- Hand-tightened sleeve that joins a crawler's cable to its tail, takes the cable's pull and keeps the plug inside dry.
- Datum: the tail's hinge axis; distances run along the cable.
- Tail: collar face at 27 mm, then a 39.92 mm land with an O-ring to 34 mm, then an M36 × 1.5 male thread to 46 mm, in bare aluminium.
- Plug and cable anchor: 24 mm across up to a shoulder at 76 mm, which must pull on the sleeve. The anchor is of 316, and its shoulder's outer edge has a 0.3 mm chamfer.
- Behind that shoulder the anchor goes on, 19.8 mm across, to 87 mm. It is to be sealed there.
- Pull: 2,000 N along the cable.
- Wet, gritty hands and gloves; taken off often. 150 a year.

The pull enters at the anchor's shoulder, so the bore steps from 25 to 20 mm at 76 mm. The contact ring is about 116 mm², and 2,000 N presses it at 17 MPa. From there the load runs through the wall to the M36 thread, and none passes through the plug.

The front bore is 40 mm over the tail's O-ring. The mouth stops 0.5 mm short of the collar, so tightening always ends on the anchor and never on the tail. At the back, a groove at 81 mm holds a 2 mm O-ring round the anchor. Both seals lie outside the thread and the plug.

Outside, the sleeve is 52 mm and tapers to 32 mm, so it slides past joints when hauled backward. Fourteen milled flutes give a gloved hand its grip, and they leave over 4 mm of wall at the rear groove. It is turned from 316, which stands the wet. But 316 galls, on the anchor's shoulder as on the tail's aluminium thread, and grit makes it worse: wipe both clean and grease them each time before the sleeve goes on.

The part in FreeCAD (millimetres):

```python
"""Plug sleeve. It stops on the cable anchor's shoulder, short of the tail's collar; an O-ring at each end keeps the plug dry."""

import FreeCAD as App
import Part
from FreeCAD import Vector

GROOVES = {1.5: (2.1, 1.15), 2: (2.7, 1.5)}  # cord: width and depth of its groove
COLLAR_END = 27
NOSE_SEAL = 34
NOSE_END = 46
TAIL_THREAD = (36, 1.5)
SLEEVE_D, SLEEVE_CONE, SLEEVE_END, SLEEVE_TIP, FLUTES, FLUTE_BALL = 52, 46, 86, 32, 14, 6
BOOT_D = 19.8
BOOT_SEAL = 81


def section(*points):
    """Half section of a round piece from (radius, z); a third number chamfers that corner."""
    outline = []
    for before, (r, z, *edge), after in zip(points[-1:] + points[:-1], points, points[1:] + points[:1]):
        here = Vector(r, 0, z)
        if edge:
            for other in (before, after):
                outline.append(here + (Vector(other[0], 0, other[1]) - here).normalize() * edge[0])
        else:
            outline.append(here)
    return Part.Face(Part.makePolygon(outline + outline[:1]))


def turned(*points):
    return section(*points).revolve(Vector(0, 0, 0), Vector(0, 0, 1), 360)


def flute_line():
    """(radius, z) of a flute's ball centre where it starts and ends."""
    slope = (SLEEVE_D - 4 - SLEEVE_TIP) / 2 / (SLEEVE_END - SLEEVE_CONE)
    return [(SLEEVE_TIP / 2 + slope * (SLEEVE_END - z) + FLUTE_BALL / 2 - 0.9, z) for z in (SLEEVE_CONE + 8, SLEEVE_END + 3)]


def tube(bore, outside, length):
    return turned((bore / 2, 0), (outside / 2, 0), (outside / 2, length), (bore / 2, length))


thread, pitch = TAIL_THREAD
(r0, z0), (r1, z1) = flute_line()
mouth, (wide, deep) = COLLAR_END + 0.5, GROOVES[2]
sleeve = turned((20, mouth, 0.8), (SLEEVE_D / 2, mouth, 1.5), (SLEEVE_D / 2, SLEEVE_CONE - 2), (SLEEVE_D / 2 - 2, SLEEVE_CONE), (SLEEVE_TIP / 2, SLEEVE_END), (10, SLEEVE_END),
                (10, SLEEVE_END - 10), (12.5, SLEEVE_END - 10), (12.5, NOSE_END + 6), ((thread - pitch) / 2, NOSE_END + 6), ((thread - pitch) / 2, NOSE_END + 2.5), (thread / 2, NOSE_END + 2.5),
                (thread / 2, NOSE_SEAL + 0.5), (20, NOSE_SEAL + 0.5))
sleeve = sleeve.cut(tube(0.5 * BOOT_D, BOOT_D + 2 * deep, wide).translated(Vector(0, 0, BOOT_SEAL - wide / 2)))

# round at its lower end, flat at the end that runs out past the tip
ball = FLUTE_BALL / 2
along = Vector(r1 - r0, 0, z1 - z0)
bottom, side = Vector(0, 0, -ball), Vector(ball, 0, 0)
top_side, top = Vector(ball, 0, along.Length), Vector(0, 0, along.Length)
half = Part.Wire([
    Part.Arc(bottom, Vector(ball * 0.6, 0, -ball * 0.8), side).toShape(),
    Part.LineSegment(side, top_side).toShape(),
    Part.LineSegment(top_side, top).toShape(),
    Part.LineSegment(top, bottom).toShape(),
])
flute = Part.Face(half).revolve(Vector(0, 0, 0), Vector(0, 0, 1), 360)
flute = flute.transformed(App.Placement(Vector(r0, 0, z0), App.Rotation(Vector(0, 0, 1), along)).toMatrix())
sleeve = sleeve.cut([flute.rotated(Vector(0, 0, 0), Vector(0, 0, 1), 360 * k / FLUTES) for k in range(FLUTES)])

result = sleeve
Part.show(result)
```
